The emitter point of an ionizer bar is a wear part that technicians replace with pliers. Zero is the outer nose face of the bar.

Its tip must stand 9.5 mm outside, where a guard covers it. Its foot stops 16.5 mm inside, on a 118° cone at the end of a 1.6 mm socket bore. On the way in it passes a 1.9 mm hole and then pushes apart the four fingers of a spring clip made for 1.5 mm pins. The fingers stand 1.2 mm apart when free.

The point runs at about 7 kV in continuous corona, with some ozone, and is wiped monthly with isopropyl alcohol. New bars take 12,000 a year, and spares come on top.

Corona slowly erodes the point, so the material is tungsten, which is hard and has a very high melting point. It is costly to machine, so the shape stays close to the stock: centreless-ground rod, cut to length, with only the two ends ground.

The clip fixes the diameter at 1.5 mm. The length is the distance from seat to tip, 16.5 + 9.5 = 26 mm.

The front 2.5 mm is a plain cone, polished to a tip radius of 0.05 mm. A small radius concentrates the field and starts the corona, and a smooth surface is easier to wipe clean.

The foot has a 0.25 mm chamfer, which narrows it to 1 mm. It therefore enters the 1.2 mm opening between the clip's fingers and spreads them, then rests on the socket's cone.

CAD program (OpenSCAD, mm):

```openscad
// Needle. Here z = 0 is its foot, 16.5 mm inside the bar's outer nose face, and z rises toward the tip.

$fn = 96;

NEEDLE_D = 1.5;
NEEDLE_L = 26;
POINT_L = 2.5;
TIP_R = 0.05;
LEAD_IN = 0.25;

module needle() {
    rotate_extrude()
        polygon([
            [0, 0],
            [NEEDLE_D / 2 - LEAD_IN, 0],
            [NEEDLE_D / 2, LEAD_IN],
            [NEEDLE_D / 2, NEEDLE_L - POINT_L],
            [TIP_R, NEEDLE_L],  // polishing rounds the tip to TIP_R
            [0, NEEDLE_L]
        ]);
}

needle();
```
